On a foam cutter's travelling carriage, a cable chain loops over to a slide that moves up and down. The chain's fixed end has to be held half a metre above the carriage. 60 a year.

Datum: on the carriage's top. x runs along the table, y away from it, z up; the chain's end bracket bears on the plane x = 0 from the -x side.
- Chain bracket: 22 wide, M3 screws at y = -20, z = 484 and 496.
- Foot bracket: its upright also ends at x = 0, covers y = -58 to -32 up to z = 50, and has M5 threads at y = -45, z = 23 and 42.
- Cables pass underneath, up to z = 12.
- A lead is tied to the -x side on 19 mm wide mounts at y = -20.
- If the chain catches, it pulls with 20 N along x; the top may give 1 mm.
- Room: x = 0 to 60, y = -90 to 5.

A flat strip 55 wide and 4 thick would hold the chain, but a 20 N pull, 454 mm above the upper screw, would bend it 10 mm. A 20 mm flange folded along the outer edge makes it an angle, about fifteen times as stiff, and the top gives about 0.7 mm. The stress at the foot is about 25 MPa.

So it is one piece of 4 mm S355, laser-cut, bent once and zinc plated. The wide side is the flat face for chain bracket, tie mounts and foot bracket. It is 55 wide up to z = 50 and then tapers to 34 at the top, where there is less bending and the 22 mm chain bracket still fits.

It starts at z = 14, so the cables run through beneath it, and ends at 504. Two 5.5 holes take the foot's M5 screws. The chain's two holes are tapped M3 in the sheet. Free corners are rounded to 3 and 4 mm.

The part in build123d (millimetres):

```python
"""Tapered bright angle with the cable chain on its -x face; its origin is the outer corner of the angle, level with the carriage's top."""

from build123d import *

CLEAR = {3: 3.4, 4: 4.5, 5: 5.5, 6: 6.6, 8: 8.4, 10: 11}
SLED_Z = 564
END_HOLES = (15, 27)
CHAIN_Y = 970
Y_CHAIN_Z = 1075
MAST_Y = 990
MAST_Z = 1068
MAST_T = 4
MAST_FLANGE = 20
MAST_TOP_W, MAST_LOW_W, MAST_KNEE = 34, 55, 50
MAST_GAP = 14  # the cables pass under the mast, up to z = 12
BRACKET_Y = 945
MAST_SCREW_Z = (23, 42)


def folded(path, t, plane):
    """Section of a sheet of thickness t with square bends; one face follows path, and the metal lies to its left."""
    points = [Vector(p) for p in path]
    ways = [(b - a).normalized() for a, b in zip(points, points[1:])]
    lefts = [Vector(), *(Vector(-way.Y, way.X) * t for way in ways), Vector()]
    others = [p + a + b for p, a, b in zip(points, lefts, lefts[1:])]
    with BuildSketch(plane) as section:
        Polygon(*points, *reversed(others), align=None)
        for k in range(1, len(points) - 1):
            turns_left = ways[k - 1].cross(ways[k]).Z > 0
            for corner, outside in ((points[k], turns_left), (others[k], not turns_left)):
                fillet(section.vertices().sort_by_distance(corner)[0], 2 * t if outside else t)
    return section.sketch


def corners(part, axis, *points):
    """The straight edge along axis that lies nearest to each point."""
    edges = part.edges().filter_by(axis)
    return [min(edges, key=lambda e: (e.center() - Vector(p)).length) for p in points]


top = MAST_Z - SLED_Z
with BuildPart() as mast:
    extrude(folded([(MAST_FLANGE, 0), (0, 0), (0, -MAST_LOW_W)], MAST_T, Plane.XY.offset(MAST_GAP)), amount=top - MAST_GAP)
    with BuildSketch(Plane.YZ):
        Polygon((-MAST_LOW_W, MAST_KNEE), (-MAST_TOP_W, top), (-MAST_LOW_W, top), align=None)
    extrude(amount=MAST_T, mode=Mode.SUBTRACT)
    fillet(corners(mast, Axis.X, (0, -MAST_TOP_W, top), (0, -MAST_LOW_W, MAST_GAP)), 3)
    fillet(corners(mast, Axis.Y, (MAST_FLANGE, 0, MAST_GAP), (MAST_FLANGE, 0, top)), 4)
    with BuildSketch(Plane.YZ):
        with Locations([(BRACKET_Y - MAST_Y, z) for z in MAST_SCREW_Z]):
            Circle(CLEAR[5] / 2)
        with Locations([(CHAIN_Y - MAST_Y, Y_CHAIN_Z - z - SLED_Z) for z in END_HOLES]):
            Circle(3 / 2)
    extrude(amount=MAST_T, mode=Mode.SUBTRACT)

result = mast.part
```
